The upper left edge of a console needs a bar that gathers seven neighbours. Measure from its front top edge toward the rear; the frame ends at 298 mm. All adjoining bars are 30 x 30 mm.

- In front, a bar falls away at 33 degrees and should meet it flush.
- Two cross bars butt against the right face, centred at 22 and 249 mm, each with an M8 thread in its end. Their screws come from the left.
- A post stands below, centred at 283 mm, with an M8 thread in its top.
- A bracing plate takes M5 screws on the right face at 68 and 108 mm, and the deck one on top at 249 mm.
- A 3 mm side panel with rubber edging enters the underside.

Cross bars bring 120 N each; with someone leaning on the falling bar, bending reaches 29 N m. Yearly need: 40.

Seven neighbours on three faces and one end would mean a lot of machining in a plain bar. Slotted 30 x 30 profile in 6063 already has a groove on each face: slot nuts take the plate and deck screws, and the lower slot takes the panel's edging. Only the M8 joints have to be drilled.

The front end is cut 16.5 degrees off square, half the 33 degree change of direction. The top face is 298 mm long and the underside about 9 mm shorter.

Three 9 mm holes cross the bar: two from the left for the cross bars, and one from above for the post. Their 15 mm counterbores go 9 mm deep to the floor of the slot, so the heads sit flat and below the surface.

At 29 N m the profile sees about 12 MPa, which is low for 6063.

The model, in CadQuery:

```python
"""Left top bar.

x runs to the rear from the front top edge; y runs to the left and z up, both from the middle of the section.
So FORE, along -y, points to the console's right here.
"""

import math
import cadquery as cq

TAP_DRILL, CLEAR, COUNTERBORE = 6.8, 9, (15, 9)  # M8
BAR, SLOT, SLOT_LIP, SLOT_WIDE, SLOT_DEEP = 30, 8.2, 2.2, 16.5, 9  # 30 x 30 profile, slot 8
CONSOLE_DEEP = 560
CONSOLE_HIGH = 370
KNEE_Z = 200
SLOPE = 33
SLOPE_RUN = (CONSOLE_HIGH - KNEE_Z) / math.tan(math.radians(SLOPE))
RIDGE_MITRE = SLOPE / 2
TOP_BAR_Y = (284, 511)

long = CONSOLE_DEEP - SLOPE_RUN

# The 30 x 30 profile with four slots
result = (
    cq.Workplane("YZ")
    .rect(BAR, BAR)
    .extrude(long)
    .edges("|X")
    .fillet(2)
    .cut(cq.Workplane("YZ").circle(TAP_DRILL / 2).extrude(long))
)

face, lip, floor = BAR / 2, BAR / 2 - SLOT_LIP, BAR / 2 - SLOT_DEEP
half = [(SLOT / 2, face), (SLOT / 2, lip), (SLOT_WIDE / 2, lip), (SLOT_WIDE / 2, 9.7), (4.5, floor)]
slot = (
    cq.Workplane("YZ")
    .polyline(half + [(-x, y) for x, y in reversed(half)])
    .close()
    .extrude(long)
)
for i in range(4):
    result = result.cut(slot.rotate((0, 0, 0), (1, 0, 0), 90 * i))

# The mitre shortens the -z face
lean = math.tan(math.radians(RIDGE_MITRE))
mitre = (
    cq.Workplane("XZ")
    .polyline([
        (-lean, BAR / 2 + 1),
        (lean * (BAR + 1), -BAR / 2 - 1),
        (-BAR, -BAR / 2 - 1),
        (-BAR, BAR / 2 + 1),
    ])
    .close()
    .extrude(BAR, both=True)
)
result = result.cut(mitre)

# Counterbored screws: two from the left face, one from the top
result = (
    result
    .copyWorkplane(cq.Workplane("ZX", origin=(0, BAR / 2, 0)))
    .pushPoints([(0, y - SLOPE_RUN) for y in TOP_BAR_Y])
    .cboreHole(CLEAR, *COUNTERBORE)
    .copyWorkplane(cq.Workplane("XY", origin=(long - BAR / 2, 0, BAR / 2)))
    .pushPoints([(0, 0)])
    .cboreHole(CLEAR, *COUNTERBORE)
)
```
